This is the small gear on the motor of a toy aircraft's rotor drive. Heights are from the motor's front face.

The motor shaft is 1 mm in diameter and ends at 5.0 mm; a knurl from 1.6 to 4.4 mm raises it to 1.07 mm. The mating gear is nylon: 60 teeth, module 0.4, 20° pressure angle, profile shift −0.3, its teeth thinned by 0.12 mm at the pitch circle for backlash, at 14.4 mm centres, with its face from 2.0 to 4.7 mm. The ratio is 5:1.

The motor goes in with your part already on it, through a 6.4 mm hole in a plate whose far side is at 1.0 mm. Torque reaches 1.34 mN m and speed about 30,000 rpm. There is no grease and no room for a set screw. Four go into each aircraft, 400,000 a year.

Ratio and centres fix 12 teeth. At 20° fewer than 17 teeth are undercut, so I shift the profile by +0.3, which matches the gear's −0.3 and keeps the centres. The tip diameter becomes 5.84 mm and passes the 6.4 mm hole with 0.28 mm all round.

Acetal runs dry against nylon, and the tooth force is small: 1.34 mN m over 2.4 mm is 0.56 N. It is injection moulded with teeth and bore in the same mould half, so they stay concentric.

The 0.98 mm bore grips the shaft and its knurl. It is blind, 3.6 mm deep under a 0.8 mm end, so pressing stops when the shaft meets the end and no gauge is needed. That puts the teeth from 1.4 to 5.8 mm: 0.4 mm clear of the plate, and past the gear's face by 0.6 mm below and 1.1 mm above. A chamfer at the mouth starts the shaft.

The model, in FreeCAD:

```python
"""Pinion. z = 0 is its open end, 1.4 mm above the motor's front face."""

import math
import FreeCAD as App
import Part
from FreeCAD import Vector

MODULE = 0.4
PINION_TEETH = 12
SHIFT = 0.3
PINION_W = 4.4
PINION_CAP = 0.8
PINION_BORE = 0.98
LEAD_IN = 0.2


def gear_outline(teeth, shift):
    """Involute teeth of 20 degrees, the first on +x."""
    pitch, pressure = MODULE * teeth / 2, math.radians(20)
    base = pitch * math.cos(pressure)
    tip = pitch + MODULE * (1 + shift)
    root = pitch - MODULE * (1.4 - shift)

    def involute(r):
        a = math.acos(min(base / r, 1))
        return math.tan(a) - a

    def half(r):
        thickness = MODULE * (math.pi / 2 + 2 * shift * math.tan(pressure))
        return thickness / (2 * pitch) + involute(pitch) - involute(r)

    def point(r, a):
        return Vector(r * math.cos(a), r * math.sin(a), 0)

    start, edges = max(base, root), []
    radii = (start, (start + tip) / 2, tip)
    step = 2 * math.pi / teeth
    for k in range(teeth):
        mid = k * step
        rising = [point(r, mid - half(r)) for r in radii]
        falling = [point(r, mid + half(r)) for r in reversed(radii)]
        gap = [falling[-1]]
        if root < start:
            gap += [point(root, mid + half(start)), point(root, mid + step - half(start))]
        gap.append(point(start, mid + step - half(start)))
        edges.append(Part.Arc(*rising).toShape())
        edges.append(Part.makeLine(rising[-1], falling[0]))
        edges.append(Part.Arc(*falling).toShape())
        edges += [Part.makeLine(a, b) for a, b in zip(gap, gap[1:])]
    return Part.Face(Part.Wire(edges))


def make_pinion():
    pinion = gear_outline(PINION_TEETH, SHIFT).extrude(Vector(0, 0, PINION_W))
    # pressed on until the shaft meets the end of the bore
    r = PINION_BORE / 2
    bore = Part.makeCylinder(r, PINION_W - PINION_CAP)
    lead_in = Part.makeCone(r + LEAD_IN, r - 0.1, LEAD_IN + 0.1)
    return pinion.cut(bore).cut(lead_in)


result = make_pinion()
Part.show(result)
```
